The operator sets a press's force by turning a screw of 1 mm pitch that loads a spring, 12 turns from end to end. Please design the knob for it.

The screw's plain end stands 9 mm out of the top of an 18 mm barrel. It is 4.95 mm in diameter, with a flat 2 mm from its axis for a set screw. The knob turns just above the barrel and must not rub on it. At the top setting the spring pushes with 170 N, and turning the screw takes about 170 N mm. Fingers must manage that without a tool, with a little oil or flux on them. The knob is seen from the front, so the screw's end shouldn't show. Volume is 200 a year.

Finger force sets the diameter. At 21 mm the rim needs 170/10.5 = 16 N, which two fingers can give, and a knurl keeps them from slipping. The knob is also 3 mm wider than the barrel, so the fingers don't drag on it.

It is turned from 6061-T6 bar and anodised black. A moulded knob would need a tool that 200 a year can't repay.

The 5 mm bore is blind, 9.5 deep, and 2.5 mm of metal closes the top over the screw's end. With the knob 0.1 mm above the barrel, the 9 mm end reaches 8.9 mm into the bore and doesn't touch its bottom. An M3 set screw enters through the rim 5 mm above the lower face and presses on the flat, so the torque doesn't rest on friction alone. The knob is 12 high, with 1 mm chamfers at both ends of the rim.

The part in OpenSCAD (millimetres):

```openscad
// Force knob. Its rim is knurled, but drawn smooth here; turning it takes about 170 N mm at the top setting.

$fn = 96;

KNOB_D = 21;
KNOB_H = 12;
KNOB_BORE = 9.5;
KNOB_LEAD = 1;
JOURNAL_D = 5;
KNOB_SCREW_D = 3;
KNOB_SCREW_Z = 5;
eps = 0.01;

// The outline of a round that is chamfered at both ends.
function ends(d, z, lead) = [
    [d / 2 - lead, z[0]],
    [d / 2, z[0] + lead],
    [d / 2, z[1] - lead],
    [d / 2 - lead, z[1]]
];

module knob() {
    difference() {
        rotate_extrude()
            polygon(concat(
                [[JOURNAL_D / 2, 0]],
                ends(KNOB_D, [0, KNOB_H], KNOB_LEAD),
                [[0, KNOB_H], [0, KNOB_BORE], [JOURNAL_D / 2, KNOB_BORE]]
            ));
        translate([0, KNOB_D / 2 + eps, KNOB_SCREW_Z])
            rotate([90, 0, 0])
                cylinder(d = KNOB_SCREW_D, h = KNOB_D / 2 + eps);
    }
}

knob();
```
